Design the back and sides of the control box on a welding carriage. We build 300 a year, and they get knocked about near the arc, which is on the right.

Datum: the middle of the box's underside, y to the back. A welded-in tray forms the floor and front wall: 147 wide, from y = -52 to 50.5. The panel's face is 114 up and should lie below the surrounding edges. The circuit board covers y = 7 to 49 and its plugs reach 20 up; it leaves 11.5 beside each side wall. Find places for three round sockets with M16 threads, a 12 mm fuse holder and a 19 x 12.7 snap-in switch, each with its leads.

Outside the back, two tabs carry a 1 kg battery. Each has two plain 4.5 holes for M4 screws, 63 and 74 up, at x = -29.5 and 29.5. There's no reaching inside with a spanner once the panel is on.

Back and both sides are one U of 1.5 mm DC01 sheet, laser-cut and bent twice to an inside radius of 1.5. That leaves only the two front corners and the floor to weld to the tray. Outside it measures 150 x 104, and it is 125 high, so its edge stands 11 above the panel's face.

All five openings are in the left wall, away from the arc. The supply socket and the fuse sit in front of the board, 24 up. The other two sockets are over the board, 52 and 88 up, where their leads clear its plugs. The switch sits above the first two, in a 19.3 x 13 cut-out 52 up.

A 1.5 mm sheet would give an M4 screw only two threads. The battery tabs therefore get four 5.4 holes for clinch nuts, which also need no spanner behind them.

The model, in FreeCAD:

```python
"""Box shell."""

import FreeCAD as App
import Part
from FreeCAD import Vector

LEFT = Vector(-1, 0, 0)
BACK = Vector(0, 1, 0)
BOTH = (-1, 1)
box_w = 150
box_l = 104
box_h = 114
box_rim = 11
box_t = 1.5
socket_hole, fuse_hole, rocker_hole = 16.3, 12.3, (19.3, 13)  # GX16 sockets
swing_socket = (18, 88)  # along the box, above its underside
supply_socket, fuse_at, rocker_at, arc_socket = (-30, 24), (-5, 24), (-18, 52), (18, 52)  # all in the wall away from the torch
tab_x = 29.5
tab_z = 87
TAB_HOLES = (-13, -24)


def drilled(d, depth, point, way):
    """A hole below the face."""
    return Part.makeCylinder(d / 2, depth, point, way * -1)


def rounded_block(w, back, r):
    """A block from the open front to the back, with its upright back edges rounded."""
    height = box_h + box_rim
    block = Part.makeBox(w, back + box_l / 2, height, Vector(-w / 2, -box_l / 2, 0))
    corners = [e for e in block.Edges if e.BoundBox.ZLength > height / 2 and e.CenterOfMass.y > 0]
    return block.makeFillet(r, corners)


TAB_SCREWS = [(s * tab_x, tab_z + z) for s in BOTH for z in TAB_HOLES]
clinch_hole = 5.4

outside = rounded_block(box_w, box_l / 2, 2 * box_t)
inside = rounded_block(box_w - 2 * box_t, box_l / 2 - box_t, box_t)
shell = outside.cut(inside)

holes = []
for (y, z), d in ((swing_socket, socket_hole), (supply_socket, socket_hole), (arc_socket, socket_hole), (fuse_at, fuse_hole)):
    holes.append(drilled(d, box_t, Vector(-box_w / 2, y, z), LEFT))
rocker_l, rocker_h = rocker_hole
rocker_corner = Vector(-box_w / 2, rocker_at[0] - rocker_l / 2, rocker_at[1] - rocker_h / 2)
holes.append(Part.makeBox(box_t, rocker_l, rocker_h, rocker_corner))
for x, z in TAB_SCREWS:
    holes.append(drilled(clinch_hole, box_t, Vector(x, box_l / 2, z), BACK))

result = shell.cut(holes).removeSplitter()
Part.show(result)
```
